Each side of a mobile machine has an equipment bay. One holds an oil tank and a fuel tank, the other an electric motor with its pump. Design the floor, as one piece for both bays.

Datum: the frame rail's outer face (u = 0) and the front wall's inner face (v = 0), in mm.

- The rear wall's inner face is at v = 1,234.6. A removable side cover closes the bay at u = 663.
- Oil tank: M12 screws at u 155 and 555, v 27.3 and 807.3.
- Fuel tank: M12 screws at u 155 and 555, v 867.3 and 1,207.3.
- Motor: M16 screws at u 177 and 533, v 666.3 and 952.3.
- Motor and pump weigh 378 kg. The machine drives over rough ground.
- All screws go in from above; no nut can be held below.
- 60 a year.

Nobody can hold a nut under the floor, so the plate carries the threads itself. That sets the thickness: 15.9 mm of S355 gives an M16 screw one diameter of thread.

Strength then follows. Treated as a beam between the two walls, with the motor's 3.7 kN in the middle, the plate sees 1.14 kN·m and about 42 MPa. Three times that on rough ground is still 125 MPa, and the weld along the rail helps further.

The blank is a rectangle, 651 × 1,234.6 mm, cut from plate, drilled and tapped, then welded to the rail and both walls. Its free edge stops about 12 mm inside the cover. Both hole patterns are in every plate. They do not meet: a motor hole and a tank hole are at least 88 mm apart. One piece then serves either side when turned over.

The part in CadQuery (millimetres):

```python
"""Bay floor. x and y are the machine's: the brief's u is x - 485, and its v is y - 2272.7. z = 0 is the middle of the plate's thickness."""

import cadquery as cq

T13 = 12.7
T16 = 15.88
LAND = 14  # from the machine's side to the floor's free edge, which stays inside the cover
HALF_WIDTH, FRAME_HALF = 1150, 485
BAY_Y = (2260, 3520)
TANK_X = 840
OIL_TANK_Y, OIL_TANK_L, FUEL_TANK_Y, FUEL_TANK_L = 2690, 740, 3310, 300
MOTOR_Y = 2790
MOTOR_FEET = [(x, y) for x in (-178, 178) for y in (149, 435)]
BOTH = (-1, 1)


def shifted(points, by):
    return [(x + by[0], y + by[1]) for x, y in points]


def tank_screws(length):
    return [(x, s * (length / 2 + 20)) for x in (-200, 200) for s in BOTH]


# it takes the tanks on the left and the motor on the right
tanks = shifted(tank_screws(OIL_TANK_L), (TANK_X, OIL_TANK_Y)) + shifted(tank_screws(FUEL_TANK_L), (TANK_X, FUEL_TANK_Y))

result = (
    cq.Workplane("XY")
    .moveTo(FRAME_HALF, BAY_Y[0] + T13)
    .rect(HALF_WIDTH - LAND - FRAME_HALF, BAY_Y[1] - BAY_Y[0] - 2 * T13, centered=False)
    .pushPoints(tanks)
    .circle(12 / 2)
    .pushPoints(shifted(MOTOR_FEET, (TANK_X, MOTOR_Y)))
    .circle(16 / 2)
    .extrude(T16 / 2, both=True)
)
```
